A space telescope stands on a hexagonal handling ring, 1,200 mm across flats, built of six beams. This piece closes a third of the ring's top, from the middle of one foot to the middle of the next, with a plain corner halfway.

- Datum: ring centre. Positions are given across and outward along a corner's radius.
- Beams offer M8 threads at (±104, 578) and (±100, 612) at every corner; at the end corners only the near side is yours.
- Each foot lands on half of an end corner. Its M8 bolts pass through to the beam at (42, 657), (12, 594) and (12, 661), and an 8 mm pin at (76, 598) locates it.
- Two struts per foot, up to 13 kN each.
- An M10 hoist ring at the plain corner, 662 mm out; three such rings lift 190 kg.
- Nothing may stand above the top face under the feet.
- Two a year.

The cap has to tie two beams together at the plain corner and give each foot a flat, pinned landing. I mill it from 25 mm aluminium plate; at two a year, a plate outline needs no tooling.

Metal goes where the joints are. At the corners the plate is 240 mm wide and reaches in to 560 mm from the centre, which takes in all the screws. Between corners only a strip 28 mm wide remains on the beam.

The M8 heads sit in counterbores 9 mm deep, so they stay below the top face, with 16 mm left under them. The foot bolts have plain clearance holes, because the pins take the shear; the pin holes are a tight fit here. The hoist thread is blind, 18 mm deep. Inside corners have an 11 mm radius for the cutter. The surface is anodised.

CAD program (OpenSCAD, mm):

```openscad
// Rear cap.

$fn = 96;
eps = 0.01;

RING_FLATS = 1200;
CAP_T = 25;
CAP_W = 28;
CAP_GUSSET = 560;
CAP_GUSSET_W = 240;
CAP_SCREWS_AT = [[104, 578], [100, 612]];  // across the corner, from the ring's centre
HANDLING_THREAD = [10, 18];
HOIST_R = 662;
FOOT_BOLTS_AT = [[42, 657], [12, 594], [12, 661]];  // each comes out past the struts
FOOT_PINS_AT = [76, 598];
TOOL_R = 11;
HEAD = 13;
CLEARANCE = 9;
TIGHT = -0.02;

RING_SIDE = RING_FLATS * tan(30);
CAP_SCREW_HEAD = 9;
FOOT_PIN_D = 8;
FOOT_PIN_DEPTH = 14;

function step(point, angle, length) = point + length * [cos(angle), sin(angle)];

// The same point seen from the next corner of the ring.
function far(p) = step([0, 0], -120 - atan2(p.y, p.x), norm(p));

// A third of the cap, from the middle of one foot to the middle of the next.
module cap_outline() {
    wall = RING_FLATS / 2 - CAP_W;
    gusset = [CAP_GUSSET_W / 2, -CAP_GUSSET];
    root = step(gusset, -60, wall - gusset.x * sin(30) - CAP_GUSSET * cos(30));
    half = [
        gusset, root,
        far(root), far(gusset), far([0, -CAP_GUSSET]), far([0, -RING_SIDE])
    ];
    polygon(concat(
        half,
        [[0, -RING_SIDE]],
        [for (i = [len(half) - 1 : -1 : 0]) [-half[i].x, half[i].y]]
    ));
}

module both_sides() {
    children();
    mirror([1, 0, 0]) children();
}

// A hole from the top face down.
module blind_hole(d, depth) {
    translate([0, 0, CAP_T - depth]) cylinder(d = d, h = depth + eps);
}

// A clearance hole right through.
module clear() {
    translate([0, 0, -eps]) cylinder(d = CLEARANCE, h = CAP_T + 2 * eps);
}

module cap_screw() {
    clear();
    blind_hole(ceil(HEAD + 1), CAP_SCREW_HEAD);
}

difference() {
    linear_extrude(CAP_T)
        offset(r = -TOOL_R) offset(delta = TOOL_R) cap_outline();

    both_sides() {
        // the corner in the middle
        for (p = CAP_SCREWS_AT) translate([p.x, -p.y, 0]) cap_screw();

        // the half of a foot at each end
        rotate(-120) {
            for (p = CAP_SCREWS_AT) translate([p.x, p.y, 0]) cap_screw();
            for (p = FOOT_BOLTS_AT) translate([p.x, p.y, 0]) clear();
            translate([FOOT_PINS_AT.x, FOOT_PINS_AT.y, 0])
                blind_hole(FOOT_PIN_D + TIGHT, FOOT_PIN_DEPTH);
        }
    }

    translate([0, -HOIST_R, 0]) blind_hole(HANDLING_THREAD[0], HANDLING_THREAD[1]);
}
```
